- Job: top of a small robot chassis, on which customers mount boards, sensors and cells with M3 screws, without drilling.
- Datum: its centre, with x along travel.
- It rests on four M3 posts, 5.5 mm across flats, at x = ±59, y = ±21.4.
- The walls of the body below end 0.3 mm under it and measure 138 x 100 mm outside. Gearmotors lie 0.4 mm under it.
- Tyres rise past it on both sides, from y = ±52.5.
- Standard servo: body 40 x 20 mm, four holes on 48 x 10 mm. The front motors reach under its opening, with their shafts ending at y = ±5.5, so it stands above the plate on the customer's 25 mm spacers.
- Cell holder: two pairs of M3 holes, 10 mm apart across, with 47 mm between the pairs.
- Four motor plugs lie on the floor below, at x = ±7, y = ±15.5, and must be drawn up through it.
- Load: 9 kg in the middle, standing.
- 6,000 a year, for dry rooms.

A flat plate is enough, since the posts carry it. It covers the body at 138 x 100 mm and stays 2.5 mm from the tyres.

Customers' hole patterns are unknown, so I give them mainly slots: 52, 3.2 mm wide, most in rows 6.4 mm apart. Those above the gearmotors have no room for a nut. With so many openings, a progressive die suits 6,000 a year better than cutting each one.

The servo opening is 41 x 21 mm and is also the way up for the motor plugs, which lie beside its edge.

The thickness comes from the 9 kg. The moment between the posts is 88 x 118 / 4 = 2,600 N mm. Across the centre, opening and slots leave 24.8 mm of metal, so 2.5 mm sheet bears 100 MPa. 5052-H32 yields at about 160. The narrowest bridge there is 1.7 mm. Between each servo hole and the notch beside it only 1.3 mm is left, and between each 8 mm hole and the small openings round it 1.5 mm: these are the plate's weak spots. These and several other bridges are thinner than the sheet, so the die must pierce the openings on either side of every such bridge at separate stations, with the strip clamped.

The part in CadQuery (millimetres):

```python
"""Deck; the origin is the centre of its underside, and z points up."""

import math

import cadquery as cq

CORNERS = {"front left": (1, 1), "front right": (1, -1), "rear right": (-1, -1), "rear left": (-1, 1)}
BODY_L = 138
BODY_W = 100
SHEET = 2.5
DECK_CORNER_R = 2
M3_HOLE = 3.2  # clearance for M3, also the width of the slots
SMALL_HOLE = 2.5
LARGE_HOLE = 8
SLOT_L = 13.2
BANK_X = (11.7, 27.6)
BANK_Y, BANK_PITCH, BANK_ROWS = 16.1, 6.4, 5
CROSS_SLOT_SHORT = 4.9  # of the last row
SERVO_X, SERVO_L, SERVO_W = 14.5, 41, 21
SERVO_HOLES = (48, 10)
SERVO_NOTCH = (2, 6)  # for the ribs on its lugs
HOLDER_X, HOLDER_Y, HOLDER_HOLE = (-16, -63), 5, 3.5  # for the five-cell holder
TRIO = ((-49.7, 5.5), (-29, 5.5), (-39.3, -5))
TRIO_RING_R, TRIO_RING_HOLE = 7, 3
ROSETTE_X = 51.2
ROSETTE_R, ROSETTE_SLOT_W = (5.5, 10.2), 2.8  # inner and outer end of its slots
STANDOFF_X, STANDOFF_Y, STANDOFF_HOLE = 59, 21.4, 3.4
SMALL_HOLE_X, SMALL_HOLE_Y = (37.4, 53.1), 24.8
EDGE_HOLE_X = 45.2  # in line with the last row
DECK_HOLES = ((56, 28.8), (50.1, 43.8))
DECK_SLOTS = ((56, 38.7), (50.1, 33.8))
DIAGONAL_SLOT = ((39.3, 34.4), (48.4, 18.9))


def quarters(*points):
    """Each point in all four quarters."""
    return [(sx * x, sy * y) for x, y in points for sx, sy in CORNERS.values()]


def rounded_plate(length, width, radius):
    return (
        cq.Workplane("XY")
        .box(length, width, SHEET, centered=(True, True, False))
        .edges("|Z")
        .fillet(radius)
    )


def rosette(deck):
    """A large hole with four short slots round it."""
    slot_l = ROSETTE_R[1] - ROSETTE_R[0]
    slot_r = sum(ROSETTE_R) / 2
    return (
        deck.pushPoints([(ROSETTE_X, 0)])
        .circle(LARGE_HOLE / 2)
        .cutThruAll()
        .pushPoints([(ROSETTE_X - slot_r, 0), (ROSETTE_X + slot_r, 0)])
        .slot2D(slot_l, ROSETTE_SLOT_W)
        .cutThruAll()
        .pushPoints([(ROSETTE_X, -slot_r), (ROSETTE_X, slot_r)])
        .slot2D(slot_l, ROSETTE_SLOT_W, 90)
        .cutThruAll()
    )


def accessory_pattern(deck):
    """The openings, save those that only the deck has."""
    rows = [BANK_Y + k * BANK_PITCH for k in range(BANK_ROWS)]
    banks = [at for at in quarters(*[(x, y) for x in BANK_X for y in rows]) if (at[0], abs(at[1])) != (-BANK_X[1], BANK_Y)]
    cross_end = rows[-1] - CROSS_SLOT_SHORT
    cross_y = (BANK_Y + cross_end) / 2
    servo = (
        rounded_plate(SERVO_L, SERVO_W, 0.5)
        .union(rounded_plate(SERVO_L + 2 * SERVO_NOTCH[0], SERVO_NOTCH[1], 1))
        .translate((SERVO_X, 0, 0))
    )
    servo_holes = [(SERVO_X + sx * SERVO_HOLES[0] / 2, sy * SERVO_HOLES[1] / 2) for sx, sy in CORNERS.values()]
    trio_ring = [
        (x + dx * TRIO_RING_R, y + dy * TRIO_RING_R)
        for x, y in TRIO
        for dx, dy in ((1, 0), (0, 1), (-1, 0), (0, -1))
    ]
    deck = (
        deck.pushPoints(banks)
        .slot2D(SLOT_L, M3_HOLE)
        .cutThruAll()
        .pushPoints([(0, cross_y), (0, -cross_y)])
        .slot2D(cross_end - BANK_Y + M3_HOLE, M3_HOLE, 90)
        .cutThruAll()
        .pushPoints([(0, rows[-1]), (0, -rows[-1])] + quarters((EDGE_HOLE_X, rows[-1])))
        .circle(M3_HOLE / 2)
        .cutThruAll()
        .pushPoints(quarters((STANDOFF_X, STANDOFF_Y)))
        .circle(STANDOFF_HOLE / 2)
        .cutThruAll()
        .pushPoints(quarters(*[(x, SMALL_HOLE_Y) for x in SMALL_HOLE_X]))
        .circle(SMALL_HOLE / 2)
        .cutThruAll()
        .cut(servo)
        .pushPoints(servo_holes)
        .circle(M3_HOLE / 2)
        .cutThruAll()
        .pushPoints([(x, side * HOLDER_Y) for x in HOLDER_X for side in (1, -1)])
        .circle(HOLDER_HOLE / 2)
        .cutThruAll()
        .pushPoints(TRIO)
        .circle(LARGE_HOLE / 2)
        .cutThruAll()
        .pushPoints(trio_ring)
        .circle(TRIO_RING_HOLE / 2)
        .cutThruAll()
    )
    return rosette(deck)


deck = rounded_plate(BODY_L, BODY_W, DECK_CORNER_R).faces(">Z").workplane(origin=(0, 0, 0))
deck = (
    accessory_pattern(deck)
    .pushPoints(quarters(*DECK_HOLES))
    .circle(M3_HOLE / 2)
    .cutThruAll()
    .pushPoints(quarters(*DECK_SLOTS))
    .slot2D(SLOT_L, M3_HOLE, 90)
    .cutThruAll()
)
for (x0, y0), (x1, y1) in zip(quarters(DIAGONAL_SLOT[0]), quarters(DIAGONAL_SLOT[1])):
    deck = (
        deck.pushPoints([((x0 + x1) / 2, (y0 + y1) / 2)])
        .slot2D(math.hypot(x1 - x0, y1 - y0) + M3_HOLE, M3_HOLE, math.degrees(math.atan2(y1 - y0, x1 - x0)))
        .cutThruAll()
    )

result = deck
```
